Please design the chest of a push-along toy robot that a child screws together. It covers the front and ties an upper bracket to the axle carrier.

Datum: the bracket's sharp front corner, level with its screws; x across, y up, z forward. The bracket's two faces run back from the corner at 45° each and meet in a 3.5 mm radius. They reach 15.5 mm above and below the datum. Each has a 9 mm screw 17.5 mm from the corner. The third screw passes through a 22 mm washer, whose face is centred at (0, -36.5, -2.3) and looks forward and 21° up.

Screw heads are 16 mm across. At the lowest screw, 3.8 mm of thread length is left for your part. The screws take up to 0.5 N·m. The upper two have no springs of their own, yet must stay tight. Keep within 32 mm of the centre line, clear of the tyres. It will be dropped. We need 100,000 a year.

The screws need something springy under their heads, and the toy gets dropped, so the panel itself is soft: a firm TPE, injection moulded. It is moulded already folded, so the child needn't hold a bend while starting a screw.

The fold follows the bracket's 3.5 mm corner, then opens out toward the bottom, where its middle lies flat on the washer.

The web is only 1.5 mm thick. A border and a 19 mm wide ring round each hole rise to 3.6 mm over both faces. The rings carry the rims of the 16 mm heads, and they fit the 3.8 mm of thread left at the lowest screw. The lower hole is round, 9.5 mm; the upper two are slots, 14 by 9.5 mm, with the screws at their inner ends.

Laid flat, the outline is 70 mm wide and 66.5 mm high, and it narrows downward. Folded, it is about 53 mm wide, well clear of the tyres. The fold opens to front and back. On its sloping sides the steep flanks of the rings and border undercut that pull by about 0.4 mm, but the soft panel flexes off the steel, so the mould needs no slides.

The part in FreeCAD (millimetres):

```python
"""Chest panel."""

import math

import FreeCAD as App
import Part
from FreeCAD import Vector

HOLE = 9.5
DRAFT = 0.6
WIDTH = 22
STEP = 16
EAR = 17.5
ANGLE_HOLE = 17.5
ANGLE_CORNER = 3.5
STRIP_THICK = 3
STRIP_STEP = 2 * STEP
SOFT = 3
SQUEEZE = 0.2  # each bolt is drawn so far into a soft piece, which serves as its spring washer
WASHER_THICK = 4
LINK_LONG = 35
PANEL, WEB, BORDER, BORDER_ROUND = 3.6, 1.5, 2.6, 0.8
RING, RING_WIDE, SLOT_TRAVEL = 19, 3, 4.5
CHEST_HALF, CHEST_NARROW, CHEST_SIDE = 35, 17, 2
CHEST_TOP, CHEST_LOW, CHEST_BOTTOM = 15.5, 37, 51  # from its slots
CHEST_FREE, CHEST_HELD, CHEST_CURL, CHEST_OPEN = 10, 6, 24, 15
RAIL_STEP = 1.5
TYRE = 55
ANGLE_Y, ANGLE_Z, ANGLE_LEAN, CARRIER_LEAN = -35.5, 34.5, 19, -2
BACK_Y, BACK_Z, BACK_SLOPE = 15, 73, 33  # flat enough for the weight to lie well behind the axles
AXLE_Z = TYRE / 2
SIDES = (1, -1)  # +X is the robot's left
PRECISION = 1e-7


def cos(degrees):
    return math.cos(math.radians(degrees))


def tan(degrees):
    return math.tan(math.radians(degrees))


def placed(y, z, turn=0):
    """A place in the YZ plane, turned about X."""
    return App.Placement(Vector(0, y, z), App.Rotation(Vector(1, 0, 0), turn))


def up(z):
    return placed(0, z)


FLIP = App.Placement(Vector(0, 0, 0), App.Rotation(Vector(0, 1, 0), 180))
BODY_TO_BACK = placed(BACK_Y, BACK_Z, -BACK_SLOPE)
BACK_TO_LINK = placed(2 * STRIP_STEP, SQUEEZE - PANEL / 2 - STRIP_THICK)
LINK_TO_TAIL = placed(LINK_LONG, 0)
TAIL_TO_SKID = up(-SOFT - WASHER_THICK) * FLIP
EAR_RADIUS = WIDTH / 2 - (EAR + 1) * tan(DRAFT)
SKID_EAR = (BODY_TO_BACK * BACK_TO_LINK * LINK_TO_TAIL * TAIL_TO_SKID * up(EAR)).Base
LEAN = math.degrees(math.atan2(SKID_EAR.z, SKID_EAR.y) + math.asin((AXLE_Z - EAR_RADIUS) / SKID_EAR.Length))
BODY = placed(0, AXLE_Z, -LEAN)
CARRIER = BODY * placed(0, 0, 90 + CARRIER_LEAN) * up(EAR)  # the bracket between the axles
ANGLE = BODY * placed(ANGLE_Y, ANGLE_Z, 90 + ANGLE_LEAN)


def blend(a, a_way, b, b_way, t):
    """The point t of the way along a smooth bend that leaves a along a_way and reaches b along b_way."""
    reach = (b - a).Length / math.cos(a_way.getAngle(b_way) / 4) ** 2
    return a * ((1 + 2 * t) * (1 - t) ** 2) + a_way * (reach * t * (1 - t) ** 2) + b * (t * t * (3 - 2 * t)) + b_way * (reach * t * t * (t - 1))


def eased(t):
    t = min(max(t, 0), 1)
    return t * t * (3 - 2 * t)


def mirrored(point, side):
    return Vector(math.copysign(1, side) * point.x, point.y, point.z)


def on(seat, x, y):
    return seat.multVec(Vector(x, y, 0))


def curled(u, flat, radius, angle=90):
    """Across and down, for a sheet that is flat for a way, curls through an angle, and runs on straight."""
    turn = min(max(u - flat, 0) / radius, math.radians(angle))
    run = max(u - flat, 0) - turn * radius
    return min(u, flat) + radius * math.sin(turn) + run * math.cos(turn), radius * (math.cos(turn) - 1) - run * math.sin(turn)


CHEST_FOLD = ANGLE_CORNER + PANEL / 2
CHEST_BOLT = CHEST_FOLD * math.pi / 4 + ANGLE_HOLE - ANGLE_CORNER
CHEST_FOOT = ANGLE.inverse() * CARRIER * up(WASHER_THICK + PANEL / 2)


def chest_bent(u, v):
    """In the angle's frame, v up from the slots: folded round the angle, and opening toward the carrier."""
    crest = lambda v: Vector(0, v, CHEST_FOLD - ANGLE_CORNER / cos(45))
    t = min(max((-v - CHEST_FREE) / (CHEST_LOW - CHEST_HELD - CHEST_FREE), 0), 1)
    if t == 0:
        spine = crest(v)
    elif t == 1:
        spine = on(CHEST_FOOT, 0, v + CHEST_LOW)
    else:
        foot_way = CHEST_FOOT.Rotation.multVec(Vector(0, -1, 0))
        spine = blend(crest(-CHEST_FREE), Vector(0, -1, 0), on(CHEST_FOOT, 0, CHEST_HELD), foot_way, t)
    angle = 45 + (CHEST_OPEN - 45) * eased((-v - CHEST_FREE) / (CHEST_BOTTOM - CHEST_FREE))
    x, z = curled(abs(u), CHEST_HELD * eased(t), CHEST_FOLD + (CHEST_CURL - CHEST_FOLD) * eased(t), angle)
    return mirrored(spine + Vector(x, 0, z), u)


CHEST_CORNERS = [(CHEST_HALF, CHEST_TOP, 5), (CHEST_HALF, -CHEST_SIDE, 12), (CHEST_NARROW, -CHEST_BOTTOM, 9)]
CHEST_OPENINGS = [(0, -CHEST_LOW, 0)] + [(side * (CHEST_BOLT + SLOT_TRAVEL / 2), 0, SLOT_TRAVEL) for side in SIDES]


def rounded_polygon(points):
    """The edges, in order, of a polygon through (x, y, corner radius)."""
    corners = [Vector(x, y, 0) for x, y, radius in points]
    arcs = []
    for k, (x, y, radius) in enumerate(points):
        corner = corners[k]
        back = (corners[k - 1] - corner).normalize()
        ahead = (corners[(k + 1) % len(corners)] - corner).normalize()
        half = back.getAngle(ahead) / 2
        inward = (back + ahead).normalize()
        cut = radius / math.tan(half)
        arcs.append((corner + back * cut, corner + inward * (radius / math.sin(half) - radius), corner + ahead * cut))
    edges = []
    for arc, following in zip(arcs, arcs[1:] + arcs[:1]):
        edges += [Part.LineSegment(arc[2], following[0]).toShape(), Part.Arc(*following).toShape()]
    return edges


def both_sides(half):
    return half + [(-x, *rest) for x, *rest in reversed(half) if x]


def lifted(surface, u, v, high, step=0.001):
    point = surface(u, v)
    normal = (surface(u + step, v) - point).cross(surface(u, v + step) - point).normalize()
    return point + normal * high


def spline(points, parameters, periodic=False):
    curve = Part.BSplineCurve()
    curve.interpolate(Points=points, PeriodicFlag=periodic, Parameters=parameters)
    return Part.Wire([curve.toShape()])


def loft(wires, ruled=False):
    return Part.makeLoft(wires, False, ruled, False, 8).Faces


def evenly_along(edges, count):
    """Points at equal steps along a closed run of edges, each with its direction."""
    step = sum(edge.Length for edge in edges) / count
    spots, start = [], 0
    for edge in edges:
        while len(spots) * step < start + edge.Length - 1e-6:
            at = edge.getParameterByLength(max(len(spots) * step - start, 0))
            spots.append((edge.valueAt(at), edge.tangentAt(at)))
        start += edge.Length
    return spots


def rails_on(surface, outline):
    """Gives closed curves that follow a flat outline on a bent surface, each inset from the outline and lifted off the surface."""
    count = round(sum(edge.Length for edge in outline) / RAIL_STEP)
    spots = evenly_along(outline, count)
    if sum(p.cross(way).z for p, way in spots) < 0:
        spots = [(p, way * -1) for p, way in reversed(spots)]

    def rail(inset, high):
        points = [lifted(surface, p.x - way.y * inset, p.y + way.x * inset, high) for p, way in spots]
        return spline(points, [k / count for k in range(count + 1)], True)

    return rail


def swept(rail, upper):
    """The faces of a section that is carried round an outline. upper is its half above the middle surface: runs of (inset, height), smooth within and joined by flats."""
    runs = upper + [[(inset, -high) for inset, high in reversed(run)] for run in reversed(upper)]
    spans = [run for run in runs if len(run) > 1] + [[a[-1], b[0]] for a, b in zip(runs, runs[1:])]
    return [face for span in spans for face in loft([rail(*p) for p in span], len(span) == 2)]


def ring_outline(u, v, travel):
    radius, half = RING / 2, travel / 2
    if not travel:
        return [Part.Circle(Vector(u, v, 0), Vector(0, 0, 1), radius).toShape()]
    left, right = u - half, u + half
    return [
        Part.LineSegment(Vector(left, v - radius, 0), Vector(right, v - radius, 0)).toShape(),
        Part.Arc(Vector(right, v - radius, 0), Vector(right + radius, v, 0), Vector(right, v + radius, 0)).toShape(),
        Part.LineSegment(Vector(right, v + radius, 0), Vector(left, v + radius, 0)).toShape(),
        Part.Arc(Vector(left, v + radius, 0), Vector(left - radius, v, 0), Vector(left, v - radius, 0)).toShape(),
    ]


surface = chest_bent
corners = CHEST_CORNERS
openings = CHEST_OPENINGS

outline = rounded_polygon(both_sides(corners))
top, web = PANEL / 2, WEB / 2
spread = lambda a, b: [a + (b - a) * k / round((b - a) / RAIL_STEP) for k in range(round((b - a) / RAIL_STEP) + 1)]
slope = lambda foot, crest: [(foot, web), (foot + (crest - foot) * 0.4, top - 0.25), (crest, top)]
border, rings = rails_on(surface, outline), [rails_on(surface, ring_outline(*opening)) for opening in openings]
faces = swept(border, [slope(BORDER, BORDER - 0.7), [(BORDER_ROUND, top), (0.25, top - 0.25), (0, top - BORDER_ROUND)]])
for ring in rings:
    faces += swept(ring, [slope(0, 0.7), slope(RING_WIDE, RING_WIDE - 0.5)[::-1], [((RING - HOLE) / 2, web)]])
across, along = spread(-CHEST_HALF, CHEST_HALF), spread(-CHEST_BOTTOM, CHEST_TOP)
for high in (web, -web):
    sheet = loft([spline([lifted(surface, u, v, high) for u in across], across) for v in along])[0]
    inside = sheet.replaceShape([(sheet.OuterWire, border(BORDER, high))])
    inside.cutHoles([ring(0, high) for ring in rings])
    inside.fix(PRECISION, PRECISION, PRECISION)
    faces.append(inside)

shell = Part.Compound(faces)
shell.sewShape()
result = Part.makeSolid(shell.Shells[0])
if not result.isValid():
    result.fix(PRECISION, PRECISION, PRECISION)
Part.show(result)
```
